The far end of a shuttle's toothed belt turns round a bought idler. Its bracket must hold the idler and let us tighten the belt by moving it 2 mm either way.

Take the idler's axis and the base plate's face as datums; the belt runs off to the left. The idler is 13 mm in diameter and 8.5 mm high. At one end a fixed shoulder stands out by 0.25 mm, and from it an M3 stud 3.5 mm long. The belt's middle must run 3.5 mm above the plate's face. Under the idler the plate is recessed by 1.5 mm, and this recess ends 10.5 mm in front of the axis. Beyond it the plate has M3 threads 15 mm in front of the axis, 10 and 21 mm to the left.

A cover leaves 12 mm above the plate. Each of the two strands pulls with up to 24 N when the motor stalls. One hundred a year, for a clean room.

At the belt's height the idler's lower end is 0.75 mm below the plate's face, with only 0.75 mm left to the recess's floor. No support fits beneath it, so the idler hangs from an arm above, its stud screwed up into an M3 thread.

The arm is 3.5 mm thick, as long as the stud's thread, and its top is 11.5 mm above the plate, 0.5 mm under the cover. Two strands at 24 N pull it sideways with 48 N, 11 mm from its root. That is 528 N·mm on 3.5 × 7.4² / 6 = 32 mm³, or about 17 MPa in bending, which is low for 6061-T6.

The foot stands on the full plate in front of the recess. Two slots, 7.4 mm long for M3 screws, give the 2 mm of movement each way and keep the bracket square to the belt. The foot is only 7 mm high, so the screw heads stay under the cover too.

The bracket is milled from one piece.

The model, in OpenSCAD:

```openscad
// Idler bracket.

$fn = 96;
eps = 0.01;

function grid(xs, ys) = [for (x = xs, y = ys) [x, y]];
function frame(x0, x1, y0, y1) = [[x0, y0], [x1, y0], [x1, y1], [x0, y1]];

CLEAR = 3.4;  // M3
IDLER_FOOT = 7;
IDLER_ARM = [8, 11.5];  // underside, top
IDLER_SLOTS = grid([-21, -10], [-15]);
IDLER_SLOT_L = 7.4;
IDLER_BRACKET = [[-27, -19, 1], [3.4, -19, 1], [3.4, 4, 3], [-4, 4, 3], [-4, -11, 3.5], [-27, -11, 1]];
IDLER_STEP = frame(-36, -4, -28, 13);
IDLER_GAP = frame(-36, 13, -11, 13);

function xy(c) = [c[0], c[1]];
function unit(v) = v / norm(v);

// The arc that rounds the square corner p between its neighbours a and b.
function arc(a, p, b, r) =
    let (u = unit(a - p), v = unit(b - p), centre = p + r * (u + v), n = $fn / 4)
    [for (i = [0:n]) centre - r * (v * cos(90 * i / n) + u * sin(90 * i / n))];

// A face from its square corners: x, y, radius.
module rounded(corners) {
    n = len(corners);
    polygon([
        for (i = [0:n - 1])
            each arc(xy(corners[(i + n - 1) % n]), xy(corners[i]),
                     xy(corners[(i + 1) % n]), corners[i][2])
    ]);
}

module slot(length, width) {
    hull()
        for (side = [-1, 1])
            translate([side * (length - width) / 2, 0])
                circle(d = width);
}

module bracket() {
    difference() {
        linear_extrude(IDLER_ARM[1])
            rounded(IDLER_BRACKET);

        translate([0, 0, IDLER_FOOT])
            linear_extrude(IDLER_ARM[1])
                polygon(IDLER_STEP);

        translate([0, 0, -eps])
            linear_extrude(IDLER_ARM[0] + eps)
                polygon(IDLER_GAP);

        // slots tighten the belt
        for (p = IDLER_SLOTS)
            translate([p[0], p[1], -eps])
                linear_extrude(IDLER_FOOT + 2 * eps)
                    slot(IDLER_SLOT_L, CLEAR);

        translate([0, 0, -eps])
            cylinder(r = 3 / 2, h = IDLER_ARM[1] + 2 * eps);
    }
}

bracket();
```
